One half of a toy's gearbox, into which the whole drive is laid before a cover closes it. Datum: joint plane x = 0, this half positive; y back and z up from the crank axis. Sizes in mm.
- Crank: 2.5 journal, runs out through the wall; up to 45 mN m.
- Gear shafts: 2 x 20, centred on the joint, at (0, -12.4) and (0, -24.8). Wheels up to 20.7 across, within x 6.3.
- Motor: 20.4 round with flats 15.4 apart, top and bottom; axis (20.7, -32.3), from x 2 to 27. Rear boss 10, tags 7 either side.
- Cover: 2.3 x 8 screws at (-15.4, 6), (-15.4, -25), (36.3, -32.3), in 4.0 sockets 1.4 deep.
- Body shell: face x 9.55, 3.2 holes at (6, 15), (2, -34.5).
- Slider: 2 thick, at y 12.9 to 14.9; its cover guides at z -12.5 and 13 need closing at x = 0.
- Slider's fork: outside x 10.2, sweeps down to z -10.2, its play included.
- Fibres must stay out. 200,000 a year.

Everything must drop in from one side, so the case is an open ABS tray, moulded with 1.5 mm walls and 8 mm deep inside. Its closed wall keeps fibres off the teeth.

The shafts' bearings are moulded in. The crank runs in a 2.7 mm greased hole. The two gear shafts sit in blind 2.06 mm holes, whose bosses stand out past the wall. The lower one is 4.2 mm across at the tip, the upper one only 3.8 mm, because the fork passes close above it. The crank's own play in its hole lets the fork sink 0.1 mm further, to z -10.3. A 4.2 mm boss would reach z -10.28 there, and a fork that is pressed down could touch it. The slimmer boss reaches z -10.48, which leaves over 0.1 mm with all play taken up, and it still has almost 0.9 mm of wall round the shaft's hole. Every bearing hole has a lead-in for quick loading.

The motor lies in a cup with 0.1 mm play a side at the rear, which the draft widens to 0.3 mm at the mouth, and its flats stop it from turning. The cup's end is open for the rear boss and the tags.

Three 5 mm bosses take the cover's screws. A 3.8 mm spigot round each pilot enters the cover by 1.2 mm and lines up the bearings. Two pegs locate the box in the body, and two small blocks close the slider's guides.

The part in build123d (millimetres):

```python
"""Gearbox case. The joint is at x = 0 and this half lies at negative x; the crank axis is at y = -22, z = 113."""

from math import cos, radians, sin, tan
from build123d import *

DRAFT = 1.0
DEEP_DRAFT = 0.6  # the motor's cup and the screws' pilots
SHUT_DRAFT = 3  # where steel shuts on steel
CORNER_R = 0.8
PILOT_D = 1.85
CLEAR_D = 2.6
BOSS_D = 5
MODULE = 0.5
PINION_TEETH = 10
WHEEL_TEETH = 40
GEAR_CENTRES = MODULE * (PINION_TEETH + WHEEL_TEETH) / 2 - 0.1  # the play in their bores lets the wheels move 0.2 apart
SHAFT_D = 2
RUN_D = 2.2
JOURNAL_D = 2.5
LEAD_IN = 0.6
BELT_CENTRES = 22
BELT_ANGLE = -20
BOX_ROOM, BOX_WALL, BOX_TOP = 8, 1.5, 132
BOX_HALF = BOX_ROOM + BOX_WALL
GEAR_ROOM = 6.5
MOTOR_X = -2
MOTOR_D = 20.4
MOTOR_FLATS = 15.4
MOTOR_L = 25
MOTOR_PLAY, MOTOR_END_PLAY = 0.1, 0.3
YOKE_Y = -9.1
YOKE_T = 2
YOKE_STEM = 6


def polar(start, length, angle):
    return start[0] + length * cos(radians(angle)), start[1] + length * sin(radians(angle))


CRANK = (-22, 113)
MIDDLE = polar(CRANK, GEAR_CENTRES, -90)
PULLEY = polar(MIDDLE, GEAR_CENTRES, -90)
MOTOR = polar(PULLEY, BELT_CENTRES, BELT_ANGLE)
BOX_OUTLINE = [(-33.1, BOX_TOP, 8), (-33.1, 74.5, 10), (-14, 72, 4), (10, 72, 3), (10, 89.2, 3), (-4, 89.2, 3), (-10.9, 93.2, 2.5), (-10.9, BOX_TOP, 2)]  # inside: y, z, radius
BOX_SCREWS = [(-37.4, 119), (-37.4, 88), (14.3, MOTOR[1])]
EAR_T, EAR_SPIGOT_D, BUSH_D = 3, 3.8, 4.2
FORK_BUSH_D = 3.8  # the case's upper boss is slimmer: the slider's fork passes close above it
BOX_PEGS, BOX_PEG_D = [(-16, 128), (-20, 78.5)], 3
GUIDES_Z, GUIDE_H = (100.5, 126), 3.5
GEAR_PIN_L = 20


def across(x, place=(0, 0)):
    """A plane square to the shafts: its own x and y are the product's y and z."""
    return Plane((x, *place), x_dir=(0, 1, 0), z_dir=(1, 0, 0))


def taper(start, end, d, draft=0.0):
    """A round plug from start to end, d across at start, that widens by the draft."""
    way = Vector(end) - Vector(start)
    seat = Plane(start, z_dir=way)
    if not draft:
        return Solid.make_cylinder(d / 2, way.length, seat)
    return Solid.make_cone(d / 2, d / 2 + way.length * tan(radians(draft)), way.length, seat)


def lead_in(mouth, way, d):
    """The chamfer at the mouth of a hole that runs along way; it begins a little outside."""
    way = Vector(way)
    return taper(Vector(mouth) + way * (LEAD_IN + 0.1), Vector(mouth) - way * 0.1, d - 0.2, 45)


def block(x0, x1, y0, y1, z0, z1):
    return Solid.make_box(abs(x1 - x0), abs(y1 - y0), abs(z1 - z0), Plane((min(x0, x1), min(y0, y1), min(z0, z1))))


def prism(plane, outline, depth, draft=0.0):
    """A straight-sided outline raised from the plane by depth; it narrows by the draft."""
    ring = [Vector(*p) for p in outline]
    hand = 1 if sum(a.cross(b).Z for a, b in zip(ring, ring[1:] + ring[:1])) > 0 else -1
    top = []
    for a, p, b in zip(ring[-1:] + ring, ring, ring[1:] + ring[:1]):
        m, n = (Vector(0, 0, hand).cross(side).normalized() for side in (p - a, b - p))
        top.append(p + (m + n) * (abs(depth) * tan(radians(draft)) / (1 + m.dot(n))) + Vector(0, 0, depth))
    return facets([plane.from_local_coords(p) for p in ring], [plane.from_local_coords(p) for p in top])


def facets(foot, top):
    """The solid between two outlines whose sides are parallel."""
    sides = [(foot[k - 1], foot[k], top[k], top[k - 1]) for k in range(len(foot))]
    return Solid(Shell([Face(Wire.make_polygon(corners)) for corners in (foot, top, *sides)])).fix()


def oblong(x0, x1, y0, y1):
    return [(x0, y0), (x1, y0), (x1, y1), (x0, y1)]


def level(shape, axis, at):
    """The edges that lie wholly at one place along an axis."""
    return shape.edges().filter_by(lambda edge: all(abs((edge @ t).dot(axis.direction) - at) < 1e-3 for t in (0, 0.3, 1)))


def eased(plug, axis, at, r):
    """A plug with the edges of one end rounded."""
    return plug.fillet(r, level(plug, axis, at))


def box_body(side, grow, depth):
    """The gearbox's outline, grown by the wall, drawn out to one side."""
    with BuildPart(mode=Mode.PRIVATE) as body:
        with BuildSketch(across(0)) as outline:
            Polygon(*[corner[:2] for corner in BOX_OUTLINE], align=None)
            for y, z, r in BOX_OUTLINE:
                fillet(outline.vertices().sort_by_distance((y, z))[0], r)
            if grow:
                offset(amount=grow)
        extrude(amount=side * depth, taper=DRAFT)
        fillet(level(body, Axis.X, side * depth), CORNER_R + grow / 2)
    return body.part.solid()


def motor_plug(grow, x_end, x_mouth):
    """The motor's section, round with two flats, widening from x_end to x_mouth."""
    half = MOTOR_FLATS / 2 + grow
    return (taper((x_end, *MOTOR), (x_mouth, *MOTOR), MOTOR_D + 2 * grow, DEEP_DRAFT)
            & prism(across(x_end, MOTOR), oblong(-20, 20, -half, half), x_mouth - x_end, -DEEP_DRAFT))


def box_outside(side):
    back = YOKE_Y - 0.9
    with BuildPart(mode=Mode.PRIVATE) as half:
        add(box_body(side, BOX_WALL, BOX_HALF))
        for place, d in ((MIDDLE, FORK_BUSH_D if side < 0 else BUSH_D), (PULLEY, BUSH_D)):
            add(taper((side * (GEAR_PIN_L / 2 + 1.3), *place), (side * BOX_ROOM, *place), d, DRAFT))
        for place in BOX_PEGS:
            add(taper((side * (BOX_HALF + 3), *place), (side * BOX_ROOM, *place), BOX_PEG_D - 0.1, DRAFT))
        for y, z in BOX_SCREWS:
            wall = y + (3.6 if y < 0 else -3.6)
            if side > 0:
                add([taper((0, y, z), (EAR_T, y, z), 6.2), block(0, EAR_T, y, wall, z - 2.4, z + 2.4)])
            else:
                add([taper((-7, y, z), (0, y, z), BOSS_D, DRAFT), prism(across(0), oblong(y, wall, z - 1, z + 1), -6.5, DRAFT)])
        for z in GUIDES_Z:
            if side > 0:
                add(prism(across(0), oblong(back, YOKE_Y + YOKE_T + 1.9, z - GUIDE_H / 2, z + GUIDE_H / 2), YOKE_STEM + 2, SHUT_DRAFT))
            else:
                add(prism(across(0), oblong(back, YOKE_Y + YOKE_T + 0.2, z - GUIDE_H / 2, z + GUIDE_H / 2), -2.5))
        if side < 0:
            end = MOTOR_X - MOTOR_L - BOX_WALL
            add(eased(motor_plug(BOX_WALL + MOTOR_PLAY, end, -BOX_ROOM + 1).solid(), Axis.X, end, CORNER_R))
    return half.part


def box_pilot(place):
    return taper((-7, *place), (2, *place), PILOT_D - 0.05, DEEP_DRAFT)


def box_hollow(side):
    with BuildPart(mode=Mode.PRIVATE) as hollow:
        add(box_body(side, 0, BOX_ROOM))
        for place, d in ((MIDDLE, BUSH_D + 0.4), (PULLEY, BUSH_D + 0.4), (CRANK, BUSH_D + 0.9)):
            add(taper((side * GEAR_ROOM, *place), (side * BOX_HALF, *place), d, 3), mode=Mode.SUBTRACT)
        for place in (MIDDLE, PULLEY):
            add(taper((0, *place), (side * (GEAR_PIN_L / 2 + 0.2), *place), SHAFT_D + 0.06))
        add(taper((0, *CRANK), (side * BOX_HALF, *CRANK), JOURNAL_D + RUN_D - SHAFT_D))
        for place, d in ((MIDDLE, SHAFT_D + 0.06), (PULLEY, SHAFT_D + 0.06), (CRANK, JOURNAL_D + RUN_D - SHAFT_D)):
            add(lead_in((side * (GEAR_ROOM - 0.2), *place), (side, 0, 0), d))
        if side > 0:
            for place in BOX_SCREWS:
                add([taper((0, *place), (1.4, *place), EAR_SPIGOT_D + 0.2), taper((0, *place), (EAR_T, *place), CLEAR_D)])
            for z in GUIDES_Z:
                ends = [(x, play, GUIDE_H / 2 - x * tan(radians(SHUT_DRAFT))) for x, play in ((0, 0.22), (YOKE_STEM + 0.3, 0.15))]
                add(facets(*[[(x, *corner) for corner in oblong(YOKE_Y - play, YOKE_Y + YOKE_T + play, z - half, z + half)] for x, play, half in ends]))
        else:
            end = MOTOR_X - MOTOR_L
            add(motor_plug(MOTOR_PLAY, end, -GEAR_ROOM))
            with BuildSketch(across(end, MOTOR)):
                Circle(5.1)
                SlotOverall(18, 3.6)
            extrude(amount=-BOX_WALL)
            for place in BOX_SCREWS:
                add(box_pilot(place))
    return hollow.part


def box_inserts(side):
    """What stands out past the joint: posts that hold the motor down, and spigots round the screws."""
    if side > 0:
        return [taper((MOTOR_X + MOTOR_END_PLAY, *place), (BOX_ROOM + 0.5, *place), 2.6, DRAFT) for place in (polar(MOTOR, way * 7.2, BELT_ANGLE) for way in (1, -1))]
    return [taper((-0.5, *place), (1.2, *place), EAR_SPIGOT_D) - box_pilot(place) for place in BOX_SCREWS]


side = -1

with BuildPart() as half:
    add(box_outside(side))
    add(box_hollow(side), mode=Mode.SUBTRACT)
    add(box_inserts(side))

result = half.part
```
